Please design the upright that ties a robot's tank shelf to its roof plate and also carries a liquid tank hung behind it.
- Datum: the post's axis on the shelf's upper face. The shelf is 4 mm steel.
- The roof plate is 6 mm aluminium. Its underside is 416 up, and an M8 screw comes down through it on the axis.
- Two round steel bosses, 16 across, come from behind and end 10 behind the axis, at heights 255 and 380. Together they put 103 N downward and 19 N m into the post.
- Another tank's wall stands 13 ahead of the axis; the post keeps that tank from shifting.

Damp air indoors. 2,000 a year.

The post is a plain column with flat faces to weld to, so I saw it from 20 × 20 × 2 square tube in S235, 416 long. The flat rear face lies 10 behind the axis, where the bosses end. It is 14 wide, so the weld round a 16 mm boss runs onto the rounded corners at the sides. The front face leaves the tank 3 mm of play.

No section can see more than the full 19 N m. With a section modulus of about 720 mm³ that is 26 MPa, so bumps on the way don't matter.

The 16 mm square bore takes a weld-in M8 insert at the top for the roof screw. The foot is welded to the shelf. Two square saw cuts are all the machining, and powder coating follows welding.

The part in build123d (millimetres):

```python
"""Rear post."""

from build123d import *

TUBE = 20
TUBE_WALL = 2
TUBE_R = 3
SHELF_Z = 470
ROOF_Z = 892
ROOF_T = 6
ROOF_UNDER = ROOF_Z - ROOF_T


def smaller(size, by):
    width, height, corner = size
    return width - 2 * by, height - 2 * by, corner - by


length = ROOF_UNDER - SHELF_Z

with BuildPart() as bar:
    with BuildSketch():
        RectangleRounded(TUBE, TUBE, TUBE_R)
        RectangleRounded(*smaller((TUBE, TUBE, TUBE_R), TUBE_WALL), mode=Mode.SUBTRACT)
    extrude(amount=length)

result = bar.part
```
